The sprung main gear of a small unmanned aeroplane is bolted up against two lengthwise bearers inside the belly. Design one bearer; both are the same. Lengths y run aft from the middle of the gear.

- Supports: a 6 mm plywood frame with its front face at y −71, and a 9 mm plywood firewall with its aft face at y 91. The bearer spans from one to the other.
- Gear: two M6 bolts from below at y ±38.5, each reaching 12 mm in. A rubber pad 102 mm long presses on the underside through the belly skin.
- Load: 3.7 kN upward through the pad when landing on one wheel, or 2.3 kN downward through the bolts.
- Room: longerons pass 38 mm above the underside.
- 80 a year.

This is a short beam, loaded over its middle and weakest at a bolt hole. I take flat bar of 19.05 × 12.7 mm, 162 mm long, so that it runs through the full thickness of both supports.

At the aft hole 3.7 kN gives 75 to 85 N m, depending on where in the plywood the bar bears. With the hole taken out, the section modulus is 13 × 12.7² / 6 = 350 mm³, so the stress is 215 to 240 MPa. That is too near the yield of 6061, so the bar is 7075-T6.

The 12.7 mm depth also gives the M6 threads two diameters, and no nuts are needed inside the closed belly. The bar is sawn to length, drilled and tapped, then abraded so that the epoxy holds.

The model, in FreeCAD:

```python
"""Gear bearer."""

import FreeCAD as App
import Part
from FreeCAD import Vector

POD_END = 1452
GEAR_FRAME_Y = 1290
GEAR_BEARER = (19.05, 12.7)
MAIN_Y = 1347
BOW_FOOT = 36
BOW_ROOT = 64
BOW_BOLTS = (80, 77)
BOW_Y = MAIN_Y - BOW_FOOT / 2 + BOW_ROOT / 2


def block(x, y, z):
    """A box between two values on each axis."""
    return Part.makeBox(x[1] - x[0], y[1] - y[0], z[1] - z[0], Vector(x[0], y[0], z[0]))


bearer = block((-GEAR_BEARER[0] / 2, GEAR_BEARER[0] / 2), (GEAR_FRAME_Y - BOW_Y, POD_END - BOW_Y), (0, GEAR_BEARER[1]))
for y in (-BOW_BOLTS[1] / 2, BOW_BOLTS[1] / 2):
    bearer = bearer.cut(Part.makeCylinder(6 / 2, GEAR_BEARER[1] + 2, Vector(0, y, -1)))

result = bearer
Part.show(result)
```
